A small plane's blade is held by a clamp plate that hooks under a fixed screw; the screw's height sets the clamping force. Heights are from the face that the screw enters.

- Hole: M5, tapped 8.2 mm deep and drilled 9.5 mm.
- Clamp plate: its upper face lies 12.3 mm up. It has a keyhole, 5.3 mm wide at the narrow end and 10 mm at the round end.
- The blade assembly lies below it. It must lift off over the screw through openings 10 mm wide.
- Pull: 300 N, rising to 430 N as the clamp closes.
- The user trims the force by part of a turn with a screwdriver, and the screw then stays in place.
- It is in plain sight on a polished tool. 500 are needed each year.

Two openings of 10 mm limit the head, so it is 9.4 mm across. Over the 5.3 mm slot that leaves a flat ring 2 mm wide at each side for the plate to pull on. The head is 3 mm high and domed, so a hand meets no sharp edge, and has a 1.5 mm driver slot.

Under the head the screw is 19 mm long. With the plate's face 12.3 mm up, 6.7 mm stand in the thread, and there is 1.5 mm of tapped depth left for tightening. Only the last 9 mm are threaded. The plain 5 mm shank above runs in the keyhole, where a thread would wear the plate.

The load is light: 430 N on the M5 stress area of 14.2 mm² is 30 MPa. Brass carries that easily, turns well from bar and polishes for a visible place.

The part in FreeCAD (millimetres):

```python
"""Cap screw. z = 0 is the underside of its head, 12.3 above the face that the screw enters."""

import math

import FreeCAD as App
import Part
from FreeCAD import Vector

CAP_HEAD_D = 9.4
CAP_HEAD_T = 3
CAP_SCREW_D = 5
CAP_SCREW_L = 19
DRIVE_W = 1.5
DRIVE_DEPTH = 1.2


def cap_screw_section():
    r, head, neck = CAP_SCREW_D / 2, CAP_HEAD_D / 2, CAP_SCREW_D / 2 - 0.6
    # domed top, level at the axis
    rise = CAP_HEAD_T - 0.6
    dome_r = (head**2 + rise**2) / (2 * rise)
    half = math.asin(head / dome_r) / 2
    dome_mid = Vector(dome_r * math.sin(half), 0, CAP_HEAD_T - dome_r * (1 - math.cos(half)))
    top = Vector(0, 0, CAP_HEAD_T)
    rim = Vector(head, 0, 0.6)
    outline = Part.makePolygon([
        top,
        Vector(0, 0, -CAP_SCREW_L),
        Vector(neck, 0, -CAP_SCREW_L),
        Vector(r, 0, 0.6 - CAP_SCREW_L),
        Vector(r, 0, 0),
        Vector(head, 0, 0),
        rim,
    ])
    dome = Part.Arc(rim, dome_mid, top).toShape()
    return Part.Face(Part.Wire(outline.Edges + [dome]))


piece = cap_screw_section().revolve(Vector(0, 0, 0), Vector(0, 0, 1), 360)
slot = Part.makeBox(
    20, DRIVE_W, 2 * DRIVE_DEPTH, Vector(-10, -DRIVE_W / 2, CAP_HEAD_T - DRIVE_DEPTH)
)

result = piece.cut(slot)
Part.show(result)
```
